A rider's platform juts out in front of a rail car. One such member on each side carries it. The datum is the corner where the centrelines of front and side members cross; distances run back toward the car.

- The front member is a tube 50 mm wide and 90 mm high. It meets this part at a right angle, and the corner must be closed and flush.
- A bolting plate, 15 mm thick, is welded across the rear end; its front face is at 860 mm.
- Two joists, 40 mm square, join the inner side at 190 and 704 mm. A guardrail post, 40 mm square, stands on the corner.
- Load: a rider of 1,500 N at the datum, plus 700 N of dead weight at 300 mm.
- Wet air and fertiliser; the finished frame must not rust from inside.
- Left and right are needed, 24 in all a year.

This is a cantilever fixed at the plate. Its outline follows the front member, so S235 tube of 50 x 90 x 3 mm is sawn with a 45 degree mitre at the front and square at 860 mm.

The frame is galvanised after welding. The plate shuts the rear end, so the zinc needs holes near it: 25 mm in diameter, 30 mm from the end. There is one above and one below, which lets the same piece, turned over, serve on either side.

Those holes cost strength where the moment is high. At 830 mm it is 1,500 N × 830 + 700 N × 530 = 1.62 kN m. The section left there has a modulus of 11.9 cm³, so the stress is 136 MPa, against a yield of 235. This counts the rider on one side only, with no help from the other.

The part in CadQuery (millimetres):

```python
"""Platform side."""

import cadquery as cq

WIDE_VENT_D = 25
FRONT_Y = 900
RIM_W, RIM_H, RIM_WALL = 50, 90, 3
RIM_PLATE_T = 15


def bar(w, h, r, span):
    """A bar along Y with rounded corners."""
    return (
        cq.Workplane("XZ", origin=(0, span[0], 0))
        .rect(w, h)
        .extrude(span[0] - span[1])
        .edges("|Y")
        .fillet(r)
    )


def tube(w, h, wall, span):
    """Cold-formed tube to EN 10219 along Y."""
    outer = bar(w, h, 2 * wall, span)
    inner = bar(w - 2 * wall, h - 2 * wall, wall, span)
    return outer.cut(inner)


def mitre(w, h):
    """What lies beyond the 45 degree cut through the origin."""
    return (
        cq.Workplane("XY")
        .polyline([(-2 * w, 2 * w), (-2 * w, -2 * w), (2 * w, -2 * w)])
        .close()
        .extrude(h, both=True)
    )


length = FRONT_Y - RIM_PLATE_T - RIM_W / 2
vents = (
    cq.Workplane("XY")
    .center(0, length - 30)
    .circle(WIDE_VENT_D / 2)
    .extrude(RIM_H, both=True)
)
rim = tube(RIM_W, RIM_H, RIM_WALL, (-RIM_W, length)).cut(mitre(RIM_W, RIM_H)).cut(vents)

result = rim
```
